A toy's light ring is driven through a slip clutch, and this piece is the half that turns with the axle. Please measure from its face toward the gear, along the axle.

The axle's core is a 2.5 mm glass-fibre rod with a flat 0.85 mm from its centre. Two steel sleeves, 3 mm outside, slide on from either end and leave a gap of 2.25 mm, which this piece fills. They carry opposite poles of 3.7 V and must stay apart.

The gear's face lies 0.05 mm before the datum. It carries two ridges in line across the axis, parallel to the flat: 1.6 mm wide at the foot, 0.4 mm high, with 45° flanks. A spring presses them in with 4 N; they ride out at up to 26 N mm. Two pins on the gear circle the axis, their inner sides 3.2 mm from it. The core carries the axle's end loads. Grease is allowed. 100,000 a year.

It has to insulate, slide under grease and take a key, so nylon 6 fits, moulded as a plain disc with all its detail on one side.

The length is the gap itself, 2.25 mm. The diameter is 5.6 mm: as much ridge as possible bears, while 0.4 mm stays free inside the circling pins when the clutch slips.

One groove crosses the whole face and takes both ridges. Its flanks follow theirs at 45°, and it is 0.45 mm deep, which leaves 0.1 mm over the crests. So the ridges seat on their flanks without play and don't bottom.

The bore has a flat that meets the rod's flat and carries the torque. Opposite it, two lands stand at 2.42 mm diameter, 0.08 mm under the rod, and press it against that flat. Between the lands the bore is 2.6 mm, so the piece can be pushed on without splitting.

The part in FreeCAD (millimetres):

```python
"""Clutch dog."""

import math
import FreeCAD as App
import Part
from FreeCAD import Vector

PLAY = 0.05
CRUSH, LAND = 0.08, 50  # a lobed bore: the interference on its three lands, and the degrees of each
CORE_D = 2.5
CORE_FLAT = 0.85
OUTPUT_X = (12.4, 13.6)
DOG_D, DOG_X = 5.6, (OUTPUT_X[1] + PLAY, 15.9)  # the dog fills the gap between the sleeves
RIDGE_W = 1.6
RIDGE_H = 0.4
RIDGE_FLANK = 45


def polar(radius, angle):
    return Vector(radius * math.cos(math.radians(angle)), radius * math.sin(math.radians(angle)), 0)


def lean(height, angle):
    return height * math.tan(math.radians(angle))


def lobed_bore(d, flat):
    """Grips a shaft of diameter d on its lands. The lands crush and the wall bends between them.

    The shaft's flat, on +y, takes the place of the third land."""
    wall, land = d / 2 + PLAY, (d - CRUSH) / 2
    corner = math.degrees(math.asin(flat / wall))
    arcs = [
        (wall, 180 - corner, 210 - LAND / 2),
        (land, 210 - LAND / 2, 210 + LAND / 2),
        (wall, 210 + LAND / 2, 330 - LAND / 2),
        (land, 330 - LAND / 2, 330 + LAND / 2),
        (wall, 330 + LAND / 2, 360 + corner),
    ]
    edges = []
    for i, (radius, start, end) in enumerate(arcs):
        next_radius, next_start, _ = arcs[(i + 1) % len(arcs)]
        edges.append(Part.Arc(polar(radius, start), polar(radius, (start + end) / 2), polar(radius, end)).toShape())
        edges.append(Part.LineSegment(polar(radius, end), polar(next_radius, next_start)).toShape())
    return Part.Face(Part.Wire(edges))


def ridge(z, height):
    """The clutch's ridge: it stands on z and runs across the axis, along x."""
    foot, crest = RIDGE_W / 2, RIDGE_W / 2 - lean(height, RIDGE_FLANK)
    points = [(-foot, z), (foot, z), (crest, z + height), (-crest, z + height), (-foot, z)]
    profile = Part.makePolygon([Vector(-DOG_D, y, h) for y, h in points])
    return Part.Face(profile).extrude(Vector(2 * DOG_D, 0, 0))


def make_clutch_dog():
    """Keyed on the core's flat, and shut in by the two sleeves. Its origin is the grooved face."""
    length = DOG_X[1] - DOG_X[0]
    dog = Part.makeCylinder(DOG_D / 2, length)
    dog = dog.cut(ridge(OUTPUT_X[1] - DOG_X[0], RIDGE_H + 0.1))
    return dog.cut(lobed_bore(CORE_D, CORE_FLAT).extrude(Vector(0, 0, length)))


result = make_clutch_dog()
Part.show(result)
```
